Each hand plane has two of these grips, so 6,000 are needed a year. A grip is fixed for good on a brass stud with a shank 7.9 mm across and 14 mm long above a 15 mm collar; the joiner pushes it with up to 150 N and turns it with 1 N·m to tighten the stud. It should feel warm and secure in a damp hand, stay within the plane's width of 31.75 mm when upright, and be no taller than 40 mm, so that the plane fits its cabinet.

Wood feels warm and suits a premium tool. I turn the knob from mahogany along the grain and varnish it against damp hands.

It is 27 mm tall and about 25 mm across at the head, inside the plane's width. Below the head it narrows to a waist of about 17 mm, where the fingers close and can pull as well as push. The curves are smooth, so a round-nosed tool can follow them. The foot starts 15.6 mm across, just over the collar.

The hole is 8 mm across and 15 mm deep. That leaves 0.05 mm for glue all round and 1 mm at the end, with 12 mm of wood above. Tightening with 1 N·m loads the glue with 1,000 / (347 × 3.95) = 0.7 MPa. At the waist there is more than 4 mm of wood around the hole.

CAD program (CadQuery, mm):

```python
"""Knob."""

import cadquery as cq

KNOB = [(7.8, 0, 0), (9.7, 2, 3), (7.5, 13, 16), (13.2, 22, 6), (11.3, 26, 2), (4, 27, 40), (0, 27, 0)]
SHANK_D = 8
SHANK_L = 14


def outline(rows):
    """A flat face with straight sides and round corners."""
    points = [row[:2] for row in rows]
    sketch = cq.Sketch().polygon([*points, points[0]])
    for x, y, radius in rows:
        if radius:
            corner = cq.selectors.NearestToPointSelector((x, y, 0))
            sketch = sketch.vertices(corner).fillet(radius).reset()
    return sketch


knob = (
    cq.Workplane("XZ")
    .placeSketch(outline([(0, 0, 0), *KNOB]))
    .revolve(360, (0, 0, 0), (0, 1, 0))
)
shank = cq.Workplane("XY").circle(SHANK_D / 2).extrude(SHANK_L + 1)

result = knob.cut(shank)
```
